- Latch member of an incubator's glass inner door. A knob turns it a quarter turn, from upright to level, behind a fixed keeper.
- Datum: the knob's axis and the front face of the 36 mm flange that the part turns on.
- An 8 mm stud stands on the axis.
- Shut, the keeper's land is 3 mm in front of the flange, 48 to 54.5 mm to the left of the axis, and 5 mm wide. Ramps of 20° lead to it, and a wall closes it off at 54.5 mm.
- The knob drives by two 4 mm pegs, 22 mm apart across the axis.
- A 3 mm stop pin stands 3 mm out of the flange, 14 mm from the axis. It lies 135° from the keeper's direction, measured by way of the bottom. It must stop the turn at both ends.
- Loads: 90 N from the keeper toward the flange; 0.54 N m from the knob.
- Close to hot glass, up to 180 °C for 2 h.
- 1,500 a year.

Everything this latch does happens in one plane, so it is a flat profile, laser cut from 3 mm 304 sheet. The sheet's thickness fills the space between flange and keeper exactly. Tumbling rounds the edges that slide up the ramps, and passivating finishes it.

The arm is 18 mm wide with a round end, 53 mm from the axis, which reaches over the land and stays 1.5 mm off the keeper's wall. The keeper presses about 50 mm out and the flange supports the arm up to 18 mm, so the bending stress is 90 x 32 / (18 x 3² / 6) = 107 MPa. 304 yields at about 210 when cold, but at about 130 at 180 °C, so the arm holds there too, with a margin of 1.2.

The stop is cut into the same blank. A notch in the 34 mm hub spans 102°; the pin takes up 12° of it and leaves a quarter turn. The notch's floor has a radius of 12 mm, so the pin touches only the ends.

The bore is 8.2 mm and the two peg holes are 4.2 mm, which leaves 0.2 mm of play on stud and pegs.

The part in CadQuery (millimetres):

```python
"""Tongue. The ends of the notch in its hub meet the stop pin, a quarter turn apart."""

import math
import cadquery as cq

KNOB_X = -295
KNOB_D = 44
PEG_D = 4
PEG_R = 11
STUD_D = 8
TONGUE_T = 3
TONGUE_W = 18
STOP_PIN = 3
STOP_R = 14
KEEPER_X = -343
PLAY = 0.2

half = math.radians(45) + math.asin(STOP_PIN / 2 / STOP_R)
reach = KNOB_X - KEEPER_X - 4

notch = (
    cq.Workplane("XY")
    .polyline([(0, 0), (KNOB_D, -KNOB_D * math.tan(half)), (KNOB_D, KNOB_D * math.tan(half))])
    .close()
    .extrude(TONGUE_T)
)
hub = cq.Workplane("XY").circle(STOP_R - STOP_PIN / 2 - 0.5).extrude(TONGUE_T)
arm = cq.Workplane("XY").center(-reach / 2, 0).slot2D(reach + TONGUE_W, TONGUE_W).extrude(TONGUE_T)

result = (
    cq.Workplane("XY")
    .circle(PEG_R + 6)
    .extrude(TONGUE_T)
    .cut(notch)
    .union(hub)
    .union(arm)
    .faces(">Z")
    .workplane(origin=(0, 0, 0))
    .hole(STUD_D + PLAY)
    .pushPoints([(0, -PEG_R), (0, PEG_R)])
    .hole(PEG_D + 0.2)
)
```
